Design the upper half of a camera housing that hangs under a drone's belly. The datum is the lens axis, which lies in the joint between the halves: z up, lens toward -y.

The belly is flat at z = 17 and 1.3 mm thick. It has a slot of 10.8 x 5.8 mm centred at y = -14, and 2.3 mm holes at x = ±7.5 for 2 x 6 mm tapping screws from inside. The camera's lead rises through the slot.

The camera module is 15 wide, 6 long and 13 mm high, centred at y = -4.9. Its 8.4 mm barrel runs forward to y = -37.3. A card holder, 12.6 x 2.2 mm, ends at y = 1.7 and must be reachable from behind. The lower half is screwed on from below at (±7.5, -14).

A hard landing pushes up on the housing with 30 N, at worst under the lens. Dry outdoor use; 120,000 a year.

A push straight up should go into the belly by contact, not through screws. So a neck 20 x 6.2 mm rises to the belly and bears on it at less than 1 MPa. A collar 1.2 mm high enters the belly's slot and locates the case. The screws from inside hold it up. A push under the lens tips the case and pulls each with nearly 100 N, still to be tested.

I mould it in ABS with a 1.3 mm wall. The halves part on the lens axis, so each takes half of the barrel and half of the card opening, and neither needs a slide.

Inside, 1 mm ribs hold the module from above, in front and behind, so it needs no screws. A passage of 8.6 x 3.6 mm carries the lead up the neck. Two bosses run out into the side walls. They end in spigots 3.8 mm across that stand 0.8 mm below the joint and line up the lower half.

The model, in build123d:

```python
"""Camera top."""

import functools
import math
from build123d import *

UP, DOWN = 1, -1
WALL = 1.3
DRAFT = 1
CORE_DRAFT = 0.6
BELLY = 37
SCREW_L = 6
PILOT, CLEAR, BOSS, WELL, WELL_FLOOR = 1.6, 2.3, 4.5, 4.3, 1.6
PILOT_DEPTH = SCREW_L + 0.3
RIB = 1
CAMERA_Z, CAMERA_FRONT, CAMERA_BACK, CAMERA_Y = -54, -37, 2, -14
CAMERA = [(-38, 7.2, 7.2, 2), (-31, 8, 7.9, 2), (-24, 10.2, 9, 2.5), (-15, 12, 9.6, 3.2), (-6, 12, 9.6, 3.2), (3, 11.2, 9.2, 3.2)]  # y, half width, half height, fullness
CAMERA_SCREW, CAMERA_NECK, CAMERA_WAY, LENS_D = 7.5, (20, 6.2), (8.6, 3.6), 8.4
CAMERA_COLLAR, CAMERA_SPIGOT, PILOT_PLAY = (10.6, 5.6, 1.2), (3.8, 0.8), 0.2  # the collar enters the belly; the top's bosses enter the bottom's
MODULE_SIZE, MODULE_Y, CARD_HOLDER = (15, 6, 13), -4.9, (12.6, 12, 2.2)  # the holder takes a microSD card from behind


def both_sides(places):
    return [(side * x, *rest) for x, *rest in places for side in (1, -1)]


def peg(at, start, end, d, draft=CORE_DRAFT):
    """An upright cone of diameter d at the height start, which widens toward the height end."""
    length = abs(end - start)
    return Solid.make_cone(d / 2, d / 2 + length * math.tan(math.radians(draft)), length, Plane((*tuple(at)[:2], start), z_dir=(0, 0, end - start)))


def prism(outline, place, start, end, draft=CORE_DRAFT):
    """An upright prism that has this outline at the height start, and widens toward the height end."""
    length = abs(end - start)
    wide = Face(outline.outer_wire().offset_2d(length * math.tan(math.radians(draft)), kind=Kind.INTERSECTION))
    solid = Solid.extrude_taper(wide if wide.normal_at().Z > 0 else -wide, (0, 0, length), draft)
    return Pos(0, 0, end) * place * (solid.mirror(Plane.XY) if end > start else solid)


def block(place, length, width, start, end, draft=CORE_DRAFT):
    return prism(Face.make_rect(length, width), place, start, end, draft)


def slot(length, width):
    with BuildSketch(mode=Mode.PRIVATE) as outline:
        SlotOverall(length, width)
    return outline.face()


def arch(p, q, crown, base, fullness):
    """A section that stands on the points p and q at the height base. Fullness 2 is an ellipse, 3 is nearly square; the sides lean in for draft."""
    foot, half, rise = (p + q) / 2 + Vector(0, 0, base), (q - p) / 2, Vector(0, 0, crown - base)
    side, top = 0.8 + 0.45 * (fullness - 2), min(0.31 + 0.65 * (fullness - 2), 0.7)
    knee = 1 - 0.035 * side * rise.length / half.length
    handles = [(-1, 0), (-knee, side), (-top, 1.6 - side / 2), (top, 1.6 - side / 2), (knee, side), (1, 0)]
    points = [foot + half * across + rise * up for across, up in handles]
    return Wire([Edge.make_bezier(*points), Edge.make_line(points[-1], points[0])])


CAMERA_SCREWS = both_sides([(CAMERA_SCREW, CAMERA_Y)])


def camera_form(side, wall):
    body = Solid.make_loft([arch(Vector(wall - half, y), Vector(half - wall, y), high - wall, -0.5 * bool(wall), full) for y, half, high, full in CAMERA])
    form = (body & block(Pos(0, (CAMERA_FRONT + CAMERA_BACK) / 2), 40, CAMERA_BACK - CAMERA_FRONT - 2 * wall - 0.4, 11, -1, DRAFT)).solid()
    return form if side == UP else form.mirror(Plane.XY)


@functools.cache
def camera_half(side):
    """The outer form of one half, its hollow, and what is let into it from outside."""
    neck, depth, (spigot, sunk) = -BELLY - CAMERA_Z, 12 * side, CAMERA_SPIGOT
    spigots = [peg(at, -sunk, 0.5, spigot) for at in CAMERA_SCREWS]
    with BuildPart() as room:
        add(camera_form(side, WALL))
        add([prism(slot(12, BOSS if side == UP else WELL + 2.2), Pos(x + math.copysign(6 - (BOSS if side == UP else WELL + 2.2) / 2, x), y), 0, depth) for x, y in CAMERA_SCREWS], mode=Mode.SUBTRACT)
        for x in (-8, 8):  # stepped ribs hold the module
            add(block(Pos(x, MODULE_Y), 10, RIB, side * (MODULE_SIZE[2] / 2 + 0.05), depth), mode=Mode.SUBTRACT)
        for end in (1, -1):
            add([block(Pos(x, MODULE_Y + end * (MODULE_SIZE[1] / 2 + 0.6)), 10, RIB, side * (LENS_D / 2 + 0.6), depth) for x in (-8, 8)], mode=Mode.SUBTRACT)
        add(Solid.make_cylinder(LENS_D / 2 + 0.1, 4, Plane.XZ.offset(-CAMERA_FRONT - 3)) & Solid.make_box(20, 20, 10, Plane((-10, CAMERA_FRONT - 10, -0.5 if side == UP else -9.5))))
        add(block(Pos(0, CAMERA_BACK), CARD_HOLDER[0] + 0.3, 4, side * (CARD_HOLDER[2] / 2 + 0.15), -side * 0.5))
        if side == UP:
            add(spigots, mode=Mode.SUBTRACT)
            add([peg(at, PILOT_DEPTH - sunk, -sunk - 0.5, PILOT) for at in CAMERA_SCREWS])
        else:
            add([peg(at, -sunk, 0.5, spigot + PILOT_PLAY) for at in CAMERA_SCREWS])
    if side == UP:
        collar = prism(slot(*CAMERA_COLLAR[:2]), Pos(0, CAMERA_Y), neck + CAMERA_COLLAR[2], neck - 0.5)
        outside = camera_form(UP, 0).fuse(prism(slot(*CAMERA_NECK), Pos(0, CAMERA_Y), neck, 5, DRAFT), collar, *spigots)
        cuts = [peg(at, neck - PILOT_DEPTH - 3, neck + 1, PILOT) for at in CAMERA_SCREWS] + [prism(slot(*CAMERA_WAY), Pos(0, CAMERA_Y), 6, neck + 2, 0.5)]
    else:
        outside = camera_form(DOWN, 0)
        cuts = [peg(at, *sizes) for at in CAMERA_SCREWS for sizes in ((-sunk - WELL_FLOOR, depth, WELL), (-sunk, -sunk - WELL_FLOOR - 1, CLEAR))]
    return outside, room.part, cuts


side = UP

outside, room, cuts = camera_half(side)
with BuildPart() as half:
    add(outside)
    add(room, mode=Mode.SUBTRACT)
    add(cuts, mode=Mode.SUBTRACT)

result = half.part
```
